A ball screw lifts a robot's tool shaft, which must turn freely meanwhile. This piece joins the two and travels 200 mm with them. Datum: the tool shaft's axis; x toward the screw, mm.
- Shaft: held in a pair of angular contact bearings, 20 x 32 x 7 each; a 24 mm spacer reaches their inner rings from below.
- Bearing cap: a round flange 48 across, with a 2 mm spigot that must press on the outer rings before the flange touches; four M3 screws on a 40 circle at 45°.
- Ball nut: axis at x 57, body 34 across pointing up, flange below it 10 thick and 36 wide along x, with four M5 threads on a 45 circle at 60°, 120°, 240° and 300°.
- Load: 540 N along the shaft, either way.
- Low mass counts, as it rides on the lift. 3,000 a year.

Screw and shaft are 57 mm apart, so 540 N bends the holder with 31 N m. Aluminium 6061-T6 keeps it light. It is milled from plate, with both bores and the top face finished in one set-up. The nut is squared by its flange, not by its short bore, so the flange's seat underneath is milled with the holder clamped down on that top face. This keeps nut and shaft parallel.

Round the bearings it is 19.2 mm high. They stand on a 4 mm floor with a 29 mm opening, which passes the spacer. The pair's top lies 1.2 mm below the rim, so the cap's 2 mm spigot clamps it with 0.8 mm left under the flange.

At the screw's end the underside is cut back by 8 mm as a seat for the nut's flange. This leaves 11.2 mm of thickness. Beside the 34 mm bore 22 mm of width remain, and the stress there is 31,000/(22 × 11.2²/6) = 67 MPa, even without help from the nut's flange.

In plan it has a 24 mm radius round the shaft and widens to 56 mm at the nut.

The model, in CadQuery:

```python
"""Spline holder."""

import math
import cadquery as cq


def polar(r, angle, about=(0, 0)):
    return about[0] + r * math.cos(math.radians(angle)), about[1] + r * math.sin(math.radians(angle))


def circle(d, count, start=0, about=(0, 0)):
    return [polar(d / 2, start + 360 * k / count, about) for k in range(count)]


OUTER_REACH = 275
QUILL = (-OUTER_REACH, 0)
PITCH = {3: 0.5, 4: 0.7, 5: 0.8, 6: 1, 8: 1.25}
TAP_DRILL = {3: 2.5, 4: 3.3, 5: 4.2, 6: 5, 8: 6.8}
CLEAR = {3: 3.4, 4: 4.5, 5: 5.5, 6: 6.6, 8: 9}
EDGE = 0.5
PAIR_SUNK = 1.2
SCREW = (-218, 0)
B71804 = (20, 32, 7, 23.8)
RETAINER_DEPTH = 7
HOLDER_Z, HOLDER_R, HOLDER_HALF, HOLDER_BACK, HOLDER_CORNER, HOLDER_LIP = 523, 24, 28, 21, 10, 29
HOLDER_SPAN = SCREW[0] - QUILL[0]
BALL_NUT_D = 34
BALL_NUT_HALF = 18
BALL_NUT_SEAT = 8
HOLDER_BEARINGS, HOLDER_STEP = (527, 534), HOLDER_SPAN - BALL_NUT_HALF - 1
HOLDER_RETAINER_Z = HOLDER_BEARINGS[1] + B71804[2]
HOLDER_HEIGHT = HOLDER_RETAINER_Z + PAIR_SUNK - HOLDER_Z
HOLDER_SCREWS, BALL_NUT_SCREWS = circle(40, 4, 45), [polar(22.5, a) for a in (60, 120, 240, 300)]


def tapped_hole(size, depth):
    """A hole down from z = 0, with its pilot drill's run-on and point."""
    pilot = TAP_DRILL[size]
    end = -depth - 3 * PITCH[size]
    return (
        cq.Workplane("XZ")
        .polyline([
            (0, 1), (size / 2, 1), (size / 2, -depth), (pilot / 2, -depth),
            (pilot / 2, end), (0, end - 0.3 * pilot),
        ])
        .close()
        .revolve(360, (0, 0, 0), (0, 1, 0))
    )


def holder_plan():
    x, y = polar(HOLDER_R, 95)
    return (
        cq.Workplane("XY")
        .moveTo(x, y)
        .lineTo(HOLDER_SPAN - 13, HOLDER_HALF)
        .lineTo(HOLDER_SPAN + HOLDER_BACK, HOLDER_HALF)
        .lineTo(HOLDER_SPAN + HOLDER_BACK, -HOLDER_HALF)
        .lineTo(HOLDER_SPAN - 13, -HOLDER_HALF)
        .lineTo(x, -y)
        .threePointArc((-HOLDER_R, 0), (x, y))
        .close()
    )


holder = (
    holder_plan()
    .extrude(HOLDER_HEIGHT)
    .edges("|Z")
    .filter(lambda e: e.Center().x > 0)
    .fillet(HOLDER_CORNER)
)

# bearing seat
holder = (
    holder.faces(">Z")
    .workplane(origin=(0, 0, HOLDER_HEIGHT))
    .cboreHole(HOLDER_LIP, B71804[1], 2 * B71804[2] + PAIR_SUNK)
    .edges(cq.selectors.NearestToPointSelector((0, 0, HOLDER_HEIGHT)))
    .chamfer(EDGE)
)

# ball nut seat
step = (
    cq.Workplane("XY")
    .box(2 * HOLDER_SPAN - HOLDER_STEP, 4 * HOLDER_HALF, BALL_NUT_SEAT, centered=(False, True, False))
    .translate((HOLDER_STEP, 0, 0))
)
ball_nut = cq.Workplane("XY", origin=(HOLDER_SPAN, 0, 0))
holder = (
    holder.cut(step)
    .cut(ball_nut.circle(BALL_NUT_D / 2).extrude(HOLDER_HEIGHT))
    .edges(cq.selectors.NearestToPointSelector((HOLDER_SPAN, 0, BALL_NUT_SEAT)))
    .chamfer(EDGE)
    .cut(ball_nut.pushPoints(BALL_NUT_SCREWS).circle(CLEAR[5] / 2).extrude(HOLDER_HEIGHT))
)

# retainer screws
for x, y in HOLDER_SCREWS:
    holder = holder.cut(tapped_hole(3, RETAINER_DEPTH).translate((x, y, HOLDER_HEIGHT)))

result = holder
```
